Wanted: the central pinion of a 5:1 planetary stage, 500 a year.

It meshes with three planets of 27 teeth, module 0.8, 20° pressure angle, that orbit at 18 mm radius inside a fixed 72-tooth ring. Call the planets' front face z = 0; they end at z = 14 and can float 0.2 mm. The carrier's disc lies at z = -1. Thrust washers and pin heads behind the planets leave a free radius of 9 mm up to z = 17.2. A steel input hub, 20 mm outside, has its face at z = 20, with an 8.0 mm bore 15 mm deep to hold the pinion.

Peak torque is 3.82 N·m, reversing, at up to 3,000 rpm in grease. The planets' teeth are 0.02 mm thin; we want about 0.04 mm of backlash in the mesh.

An orbit of 18 mm at module 0.8 means 45 teeth in sun and planet together, so the sun has 18. That is just enough to avoid undercut at 20°. Each mesh carries 3.82 / 0.0072 / 3 = 177 N.

The blank is turned in heat-treated 42CrMo4, its shank ground, and the teeth hobbed to size on that shank so they run true to it. There is no hardening afterwards to distort them. The teeth are thinned by 0.02 mm and are 15 mm long, which covers the planets and their float.

A 12 mm neck follows. It lies below the 12.4 mm root circle, so the hob runs out freely, and its shoulder stops on the hub's face.

The shank is 8.025 mm, 13 mm long, in the 8.0 mm bore. The 0.025 mm press gives roughly 280 MPa, which grips about 40 N·m at a friction of 0.12, so no key is needed.

The model, in build123d:

```python
"""Sun."""

from math import acos, cos, degrees, pi, radians, sin, tan
from build123d import *

EDGE = 0.5  # lead-in chamfer
PRESS = 0.025  # goes on a pressed shaft
MODULE = 0.8
SUN_TEETH = 18
BACKLASH = 0.02  # off the tooth thickness of each gear
SUN_L, SUN_NECK_D, SUN_NECK_L, SUN_SHANK_D, SUN_SHANK_L = 15, 12, 5, 8, 13


def polar(r, angle):
    return r * cos(radians(angle)), r * sin(radians(angle))


def contour(z, *steps, edge=EDGE, bore=False):
    """Radius and z of a turned contour from its (diameter, length) steps, with the outer edges chamfered."""
    way, points = -1 if bore else 1, []
    for k, (d, length) in enumerate(steps):
        start, end = (j < 0 or j == len(steps) or way * (d - steps[j][0]) > 2.5 * edge for j in (k - 1, k + 1))
        points += [(d / 2 - way * edge, z), (d / 2, z + edge)] if start else [(d / 2, z)]
        z += length
        points += [(d / 2, z - edge), (d / 2 - way * edge, z)] if end else [(d / 2, z)]
    return points


def half_section(outside, inside=None):
    """The face that is revolved about z."""
    inside = inside or [(0, outside[0][1]), (0, outside[-1][1])]
    with BuildSketch(Plane.XZ) as section:
        Polygon(*outside, *inside[::-1], align=None)
    return section.sketch


def flank(module, teeth, root, tip, backlash, count=3):
    """Radius and half angle of a 20 degree involute tooth, at count places from root to tip."""
    alpha, r = radians(20), module * teeth / 2
    base = r * cos(alpha)
    half = (module * pi / 2 - backlash) / (2 * r) + tan(alpha) - alpha
    low = max(root, base)
    points = [(q, degrees(half - tan(acos(base / q)) + acos(base / q))) for q in (low + (tip - low) * k / (count - 1) for k in range(count))]
    return [(root, points[0][1])] * (root < base) + points


def gear(teeth, side):
    """A toothed outline with a tooth on +x."""
    step = 360 / teeth
    up, down = [polar(r, -h) for r, h in side], [polar(r, h) for r, h in side]
    with BuildLine() as tooth:
        for points in (up, down):
            ThreePointArc(*points[-3:])
            if len(points) > 3:
                Line(*points[:2])
        ThreePointArc(up[-1], (side[-1][0], 0), down[-1])
        ThreePointArc(down[0], polar(side[0][0], step / 2), polar(side[0][0], step - side[0][1]))
    return Face(Wire([edge.rotate(Axis.Z, k * step) for k in range(teeth) for edge in tooth.edges()]))


def tooth_room(teeth, z, length):
    """What the hob takes out of a blank."""
    with BuildPart() as room:
        with BuildSketch(Plane.XY.offset(z)):
            Circle(MODULE * teeth)
            add(gear(teeth, flank(MODULE, teeth, MODULE * (teeth / 2 - 1.25), MODULE * (teeth / 2 + 1) + 0.05, BACKLASH)), mode=Mode.SUBTRACT)
        extrude(amount=length)
    return room.part


SUN_OUT = contour(0, (MODULE * (SUN_TEETH + 2), SUN_L), (SUN_NECK_D, SUN_NECK_L), (SUN_SHANK_D + PRESS, SUN_SHANK_L), edge=0.3)

with BuildPart() as sun:
    revolve(half_section(SUN_OUT), Axis.Z)
    add(tooth_room(SUN_TEETH, 0, SUN_L), mode=Mode.SUBTRACT)

result = sun.part
```
